The body of a 700 W washdown servo motor hangs it on a machine, aligns its bearings and carries off 76 W, under hot caustic jets; 1,000 a year. In mm back from the mounting face, it meets: the machine's 40 pilot socket, 2.5 ahead, and four M5 screws on a 63 circle; a 71×3 O-ring round the face; a barbed 28.5×7 shaft seal, flush with the pilot; a 28×8 bearing at 10-18 with its circlip, under 283 N; a 58.06 stator at 50-126.65, with 55 insulators 13.6 beyond; a bearing carrier at 208, with 59 spigot, 73 flange, four M4 screws and, 90° from the gland, a 3 pin on 66; and an M75×1.5 cover, whose 77.3 collar stops 5.2 inside the end at 232. An M20×1.5 gland with a 37.5 foot enters sideways at 180, midway between two M5 screws, and an M6 plug with an 11.4 collar 45° round from it.

Hot caustic settles the material: 316 stainless, bare and polished. I turn it from bar in two chuckings, as one piece, so that no seam runs round it between the mounting face and the cover.

Everything then needs a way in. The stator enters from the rear, through bores that step from 73.4 to 59, 58.5 and 58 mm; the last is 0.06 mm tight on it and ends in a shoulder 0.75 mm wide. The bearing enters from the front, through the seal's 28.5 mm bore, and stops on a shoulder with a 23 mm opening. The seats of bearing, stator and carrier are ground true.

The wall round the stator is 7.25 mm thick and carries heat toward the face. Behind it the outside grows from 72.5 to 81.5 mm, which leaves 2 mm round the cover's 77.5 mm mouth, and 1.6 mm at its flared edge. The gland's flat lies 35.25 mm above the axis, with at least 6 mm of wall for the thread, and its ends slope at 45° to drain.

The model, in CadQuery:

```python
"""Housing. z = 0 lies on the mounting face and z runs forward, so all that lies behind the face is negative; +y points to the gland."""

import math
import cadquery as cq


def polar(radius, angle):
    return radius * math.cos(math.radians(angle)), radius * math.sin(math.radians(angle))


def tan(angle):
    return math.tan(math.radians(angle))


PITCH = {3: 0.5, 4: 0.7, 5: 0.8, 6: 1}  # ISO coarse threads
FINE_DEPTH = 0.8  # from the major to the minor radius of a tapped fine thread
RELIEF_OVER = 0.2  # over the major radius of a female one
LEAD_IN = 0.5  # chamfer on bores, spigots and shaft ends
EDGE = 0.3  # broken edge
ROOT = 0.4  # radius in turned inside corners
PILOT_D, PILOT_H, PILOT_ROUND = 40, 2.5, 0.8
BOLT_CIRCLE, BOLT_D, BOLT_ANGLE = 63, 5, 45
BOLT_DEPTH = 10
FACE_D, RING_SEAT_D, RING_SEAT_L = 73.8, 72.4, 2.3  # the dovetail keeps the face O-ring on
RIM_D, RIM_L, FLARE_ANGLE, RIM_ROUND, FLARE_ROUND = 79.5, 8, 30, 3, 6
BARREL_D, STEP_Z, STEP_ROUND = 72.5, -160, 4
REAR_D, HOUSING_END = 81.5, -232
GLAND_Z, FLAT_H, FLAT_L = -180, 35.25, 44  # the flat ends in 45 degree walls
PORT_ANGLE, PORT_FLAT_H, PORT_FLAT_L = 135, 40.2, 15
PORT_D = 6  # air port M6
GLAND_THREAD = 20  # M20 x 1.5, EN 60423
FRONT_BEARING, FRONT_BEARING_Z = (12, 28, 8), -18  # 6001, fixed
CLIP_Z, CLIP_PLAY = FRONT_BEARING_Z + FRONT_BEARING[2], 0.1
BORE_CLIP_T = 1.2
BORE_CLIP_GROOVE = 29.4
SHOULDER_BORE = 23
SEAL_D = 28.5
SEAL_L = 7
SEAL_GROOVE = 29.4
SEAL_GROOVE_L = 1.2
SEAL_RAMP = 25  # degrees to the axis, on barb and groove: a puller cams the seal out for its change
STACKS = 3
STATOR_SHEET, STATOR_STACK = 0.35, 73  # the stack is pressed to its length within 0.3
CORE_L = STACKS * STATOR_STACK * STATOR_SHEET
CORE_Z = -50
STATOR_D = 58
INSULATOR_D = 55
POTTING_L = 16
WALL_Z, UNDERCUT, UNDERCUT_L = CORE_Z + POTTING_L, 0.5, 3
END_TURN_BORE = INSULATOR_D + 1.5  # clears a gate vestige of 0.5 on the insulator's rim
SEAT_END, REAR_BORE = CORE_Z - CORE_L - 1.5, 58.5  # behind the stator lies the room of the optional brake
CARRIER_Z, SPIGOT_BORE, SPIGOT_BORE_L = -208, 59, 7
CARRIER_CIRCLE = 66
CARRIER_SCREW = 4
CARRIER_TAP_DEPTH = 9
SPRING_PIN_D = 3
SPRING_PIN_DEPTH = 6
COVER_THREAD, THREAD_END, THREAD_RELIEF = 75, -218, 3.5  # M75 x 1.5
CARRIER_BORE = COVER_THREAD - 2 * FINE_DEPTH
MOUTH_D, MOUTH_L, MOUTH_FLARE = 77.5, 5.2, 0.4  # the mouth's floor is the cover's stop
HOUSING_FRONT = [
    (SEAL_D / 2 + EDGE, PILOT_H), (PILOT_D / 2, PILOT_H, PILOT_ROUND), (PILOT_D / 2, 0, ROOT), (FACE_D / 2, 0, EDGE),
    (RING_SEAT_D / 2, -RING_SEAT_L, ROOT), (RIM_D / 2, -RING_SEAT_L, EDGE), (RIM_D / 2, -RIM_L, RIM_ROUND),
    (BARREL_D / 2, -RIM_L - (RIM_D - BARREL_D) / 2 / tan(FLARE_ANGLE), FLARE_ROUND), (BARREL_D / 2, STEP_Z, STEP_ROUND),
    (REAR_D / 2, STEP_Z - (REAR_D - BARREL_D) / 2, STEP_ROUND), (REAR_D / 2, HOUSING_END)]
HOUSING_REAR_BORE = [
    (MOUTH_D / 2 + MOUTH_FLARE, HOUSING_END), (MOUTH_D / 2, HOUSING_END + 1), (MOUTH_D / 2, HOUSING_END + MOUTH_L),
    (COVER_THREAD / 2, HOUSING_END + MOUTH_L), (COVER_THREAD / 2, THREAD_END), (COVER_THREAD / 2 + RELIEF_OVER, THREAD_END),
    (COVER_THREAD / 2 + RELIEF_OVER, THREAD_END + THREAD_RELIEF), (CARRIER_BORE / 2, THREAD_END + THREAD_RELIEF), (CARRIER_BORE / 2, CARRIER_Z),
    (SPIGOT_BORE / 2 + LEAD_IN, CARRIER_Z), (SPIGOT_BORE / 2, CARRIER_Z + LEAD_IN), (SPIGOT_BORE / 2, CARRIER_Z + SPIGOT_BORE_L),
    (REAR_BORE / 2, CARRIER_Z + SPIGOT_BORE_L + LEAD_IN), (REAR_BORE / 2, SEAT_END - 1), (STATOR_D / 2, SEAT_END),
    (STATOR_D / 2, CORE_Z - UNDERCUT_L), (STATOR_D / 2 + UNDERCUT, CORE_Z - 1), (STATOR_D / 2 + UNDERCUT, CORE_Z, UNDERCUT), (END_TURN_BORE / 2, CORE_Z),
    (END_TURN_BORE / 2, WALL_Z, 1), (SHOULDER_BORE / 2, WALL_Z)]
SEAL_FLOOR = PILOT_H - SEAL_L
HOUSING_FRONT_BORE = [
    (SEAL_D / 2 + EDGE, PILOT_H), (SEAL_D / 2, PILOT_H - LEAD_IN), (SEAL_D / 2, SEAL_FLOOR), (FRONT_BEARING[1] / 2, SEAL_FLOOR - LEAD_IN),
    (FRONT_BEARING[1] / 2, FRONT_BEARING_Z), (SHOULDER_BORE / 2, FRONT_BEARING_Z)]
BARB_GROOVE = [
    (SEAL_D / 2, SEAL_FLOOR + SEAL_GROOVE_L + (SEAL_GROOVE - SEAL_D) / 2 / tan(SEAL_RAMP)), (SEAL_GROOVE / 2, SEAL_FLOOR + SEAL_GROOVE_L),
    (SEAL_GROOVE / 2, SEAL_FLOOR), (SEAL_D / 2, SEAL_FLOOR)]


def outline(corners):
    """A sketch through the corners, rounded where a corner has a radius."""
    points = [corner[:2] for corner in corners]
    sketch = cq.Sketch().polygon([*points, points[0]])
    for x, y, radius in [corner for corner in corners if len(corner) == 3]:
        sketch = sketch.vertices(cq.selectors.NearestToPointSelector((x, y, 0))).fillet(radius).reset()
    return sketch


def turned(corners):
    """The half section through the corners, revolved about the motor's axis."""
    return cq.Workplane("XZ").placeSketch(outline(corners)).revolve(360, (0, 0, 0), (0, 1, 0))


def tube(outer, inner, start, end):
    return turned([(inner / 2, start), (outer / 2, start), (outer / 2, end), (inner / 2, end)])


def drill_depth(d, thread_depth):
    """A blind tapped hole is drilled three pitches deeper than its thread."""
    return thread_depth + 3 * PITCH[d]


def radial_plane(angle, radius, z):
    """Its normal points away from the motor's axis, its x along the shaft."""
    return cq.Plane(origin=(*polar(radius, angle), z), xDir=(0, 0, 1), normal=(*polar(1, angle), 0))


housing = turned([*HOUSING_FRONT, *HOUSING_REAR_BORE, *HOUSING_FRONT_BORE[:0:-1]])
housing = housing.cut(tube(BORE_CLIP_GROOVE, SHOULDER_BORE, CLIP_Z, CLIP_Z + BORE_CLIP_T + CLIP_PLAY))
housing = housing.cut(turned(BARB_GROOVE))

rise = REAR_D / 2 - FLAT_H + 1
flat = [(FLAT_H + up, GLAND_Z + side * (FLAT_L / 2 + up)) for side, up in ((-1, rise), (-1, 0), (1, 0), (1, rise))]
housing = housing.cut(cq.Workplane("YZ").polyline(flat).close().extrude(REAR_D / 2, both=True))
gland = cq.Workplane(radial_plane(90, FLAT_H, GLAND_Z))
housing = housing.copyWorkplane(gland).pushPoints([(0, 0)]).hole(GLAND_THREAD, FLAT_H / 2)

port = cq.Workplane(radial_plane(PORT_ANGLE, PORT_FLAT_H, GLAND_Z))
housing = housing.cut(port.box(PORT_FLAT_L, PORT_FLAT_L, 1, centered=(True, True, False)))
housing = housing.copyWorkplane(port).pushPoints([(0, 0)]).hole(PORT_D, PORT_FLAT_H / 2)

housing = (
    housing.copyWorkplane(cq.Workplane("XY"))
    .polarArray(BOLT_CIRCLE / 2, BOLT_ANGLE, 360, 4)
    .hole(BOLT_D, BOLT_DEPTH)
    .polarArray(BOLT_CIRCLE / 2, BOLT_ANGLE, 360, 4)
    .hole(BOLT_D - PITCH[BOLT_D], drill_depth(BOLT_D, BOLT_DEPTH))
)

# the carrier's seat faces the rear, its holes run forward
carrier_seat = cq.Workplane(cq.Plane(origin=(0, 0, CARRIER_Z), xDir=(1, 0, 0), normal=(0, 0, -1)))
housing = (
    housing.copyWorkplane(carrier_seat)
    .polarArray(CARRIER_CIRCLE / 2, BOLT_ANGLE, 360, 4)
    .hole(CARRIER_SCREW, CARRIER_TAP_DEPTH)
    .polarArray(CARRIER_CIRCLE / 2, BOLT_ANGLE, 360, 4)
    .hole(CARRIER_SCREW - PITCH[CARRIER_SCREW], drill_depth(CARRIER_SCREW, CARRIER_TAP_DEPTH))
    .pushPoints([(CARRIER_CIRCLE / 2, 0)])
    .hole(SPRING_PIN_D, SPRING_PIN_DEPTH)
)

result = housing
```
